People lean their forearms on this pad while a standing aid lifts them. There are two on each machine, 200 a year, and left and right should be the same.

The pad lies on a steel tray, 64 × 290 mm with 12 mm corner radii; take the tray's top as zero. On the tray, centred, lies a steel mounting plate of 56 × 282 mm, 3 mm thick, with 8 mm corners. It is screwed on from below, and the pad is glued to it. The pad has to cover that plate and hide its edges, without hanging over the tray.

Half of a 100 kg user may rest on each pad, often on bare skin. Rental staff wipe it with disinfectant between users, so nothing may soak in. We have no injection moulds for this job.

Bare arms and disinfectant call for something soft with a closed surface. Self-skinning polyurethane foam gives both in one pour, with no cover to sew and no seam to hold dirt. The simple two-part mould parts at the pad's underside.

The outline follows the tray, 64 × 290 mm. The pad is 9 mm high: 3 mm swallows the mounting plate, and 6 mm of foam stays above it. Spread over the whole pad, 490 N is only 0.03 MPa.

The recess underneath has 0.2 mm of play all round the plate at the tray, and 0.1 mm at the plate's top, where the draft has narrowed it. This leaves a rim of about 4 mm that hides the steel edge and rests on the tray.

The sides lean in by 3° and the recess has 2° of draft, so the pad comes out of the mould. A 5 mm radius round the top keeps the edge from pressing into the forearm.

The model, in CadQuery:

```python
"""Pad. Self-skinning polyurethane foam, recessed for its plate."""

import cadquery as cq

PAD_W = 64
PAD_L = 290
PAD_H = 9
PAD_R = 12
PAD_PLATE_T = 3
PAD_RIM = 4


def pad_plate_outline(play=0):
    return (
        cq.Sketch()
        .rect(PAD_W - 2 * PAD_RIM + play, PAD_L - 2 * PAD_RIM + play)
        .vertices()
        .fillet(PAD_R - PAD_RIM + play / 2)
        .reset()
    )


pad = (
    cq.Workplane("XY")
    .placeSketch(cq.Sketch().rect(PAD_W, PAD_L).vertices().fillet(PAD_R).reset())
    .extrude(PAD_H, taper=3)
    .faces(">Z")
    .edges()
    .fillet(5)
)
recess = cq.Workplane("XY").placeSketch(pad_plate_outline(0.4)).extrude(PAD_PLATE_T, taper=2)

result = pad.cut(recess)
```
